On each side of a tracked robot, a plate that carries the track's rollers stands off the chassis wall on three of these parts.

- The gap between the wall's outer face and the plate's inner face is 106 mm.
- The wall is 12 mm thick and the plate 15 mm. Each has one 11 mm hole on the part's axis; the wall's is countersunk on its inner side for an M10 head.
- Worst case: the robot and its load, 405 kg, stand on one roller a side. The most loaded part then sees 1.3 kN across its axis, with both ends held square. Allow for a pull of 3.7 kN along the axis at the same time.
- The plate must come off without reaching inside the chassis.
- Mud, water and stones reach it.
- 300 are needed a year.

The part is a spacer that must keep both end joints closed under bending. I turn it from 6061 bar, 36 mm in diameter and 106 mm long, with an M10 thread 24 mm deep in each end. Separate screws from the two sides let the plate come off while the post stays on the wall.

Held square at both ends, it bends by 1.3 kN × 53 mm = 69 N m, which is only 15 MPa. The joint face decides the diameter. An M10 preload of about 20 kN, less the 3.7 kN pull, leaves 16.3 kN. Inside its chamfer the face is 35 mm across, with an 11 mm hole, so the joint starts to open at 16.3 × 4.8 mm = 78 N m. A 25 mm post would open at 59 N m.

Facing both ends on the lathe keeps them square and the length even, so three posts hold the plate parallel to the wall. A small chamfer breaks the outer edges.

CAD program (CadQuery, mm):

```python
"""Frame post."""

import math
import cadquery as cq

WHEEL_W = 80
FLANGE_T = 5
ARM_BELT_X = 230
MAIN_BELT_X = ARM_BELT_X + WHEEL_W + FLANGE_T
FLIPPER_X = 186
FRAME_X = FLIPPER_X + MAIN_BELT_X - ARM_BELT_X
SIDE_X = 153
SIDE_T = 12
PITCH = {3: 0.5, 4: 0.7, 5: 0.8, 6: 1, 8: 1.25, 10: 1.5, 12: 1.75, 16: 1.5, 25: 1.5}  # the last two are IEC 60423 gland threads
LEAD_IN = 0.5


def tap(d, depth):
    """A blind thread; its core hole goes three pitches deeper and ends in the drill's point."""
    core, deep = round(d - PITCH[d], 1), depth + 3 * PITCH[d]
    point = core / 2 * math.tan(math.radians(20))
    return (
        cq.Workplane("XZ")
        .polyline([
            (0, 0),
            (d / 2, 0),
            (d / 2, -depth),
            (core / 2, -depth),
            (core / 2, -deep),
            (0, -deep - point),
        ])
        .close()
        .revolve(360, (0, 0), (0, 1))
    )


length = FRAME_X - SIDE_X - SIDE_T
thread = tap(10, 24)

result = (
    cq.Workplane("XY")
    .circle(36 / 2)
    .extrude(length)
    .edges("%CIRCLE")
    .chamfer(LEAD_IN)
    .cut(thread.translate((0, 0, length)))
    .cut(thread.rotate((0, 0, 0), (1, 0, 0), 180))
)
```
